- Upper bearing of an actuator's vertical pinion shaft, which swings through 90 degrees.
- Heights are from the axis of the 40 mm cylinder below. The seat is a 13 mm hole in aluminium that opens from the cylinder's crown, at 20 mm, and ends at a shoulder at 23 mm.
- Shaft: 9.94 mm from 17.5 mm up. Below that it is 12.55 mm, so a shoulder faces the bush at 17.5 mm. Nothing else comes above 11 mm near the shaft.
- The shaft is fitted from below, through the bush, carrying an O-ring that stands up to 10.7 mm across.
- At each end stop the bush takes about 980 N sideways at 7 bar, and 1,400 N if the air reaches 10 bar.
- 5,000 a year.

The load comes on at the end of every stroke with hardly any sliding, so bearing pressure decides the material. The 3 mm seat alone is short. I make the bush 5 mm long and let it stand 2 mm into the cylinder, which leaves 0.5 mm to the shaft's shoulder. Less its lead-in, 4.1 mm carries: 980/(10 × 4.1) = 24 MPa, and 34 MPa at 10 bar. Phosphor bronze bears that; a plain plastic bush would creep.

It is turned, 13.04 mm outside for a 0.04 mm press fit, with a short taper at the top to start it in the hole. The bore is 10.04 mm, 0.1 mm over the shaft before pressing.

The O-ring has to pass through during assembly. A 30 degree lead-in, 0.9 mm long, opens the lower mouth to 11.1 mm, so the 10.7 mm ring meets a slope and not an edge.

The part in FreeCAD (millimetres):

```python
"""Upper bush. Pressed in. Of bronze, for the shaft's side load at each end stop."""

import math
import FreeCAD as App
import Part
from FreeCAD import Vector

LEAD_IN = 0.9
SHAFT_D = 10
TOP_BUSH_D = 13
TOP_BUSH_FROM = 18
TOP_BUSH_TO = 23


def slope(angle):
    return math.tan(math.radians(angle))


def spin(points):
    """Revolves a section of (radius, z) points about Z."""
    section = [Vector(r, 0, z) for r, z in points]
    face = Part.Face(Part.makePolygon(section + section[:1]))
    return face.revolve(Vector(0, 0, 0), Vector(0, 0, 1), 360)


def lead_in(d, z):
    """Lets an O-ring into a bore."""
    return [(d / 2 + LEAD_IN * slope(30), z), (d / 2, z + LEAD_IN)]


UPPER_BORE = SHAFT_D + 0.04
UPPER_BUSH = [(TOP_BUSH_D / 2 - 0.15, TOP_BUSH_TO), (TOP_BUSH_D / 2 + 0.02, TOP_BUSH_TO - 0.5), (TOP_BUSH_D / 2 + 0.02, TOP_BUSH_FROM)]

result = spin([(UPPER_BORE / 2, TOP_BUSH_TO), *UPPER_BUSH, *lead_in(UPPER_BORE, TOP_BUSH_FROM)])
Part.show(result)
```
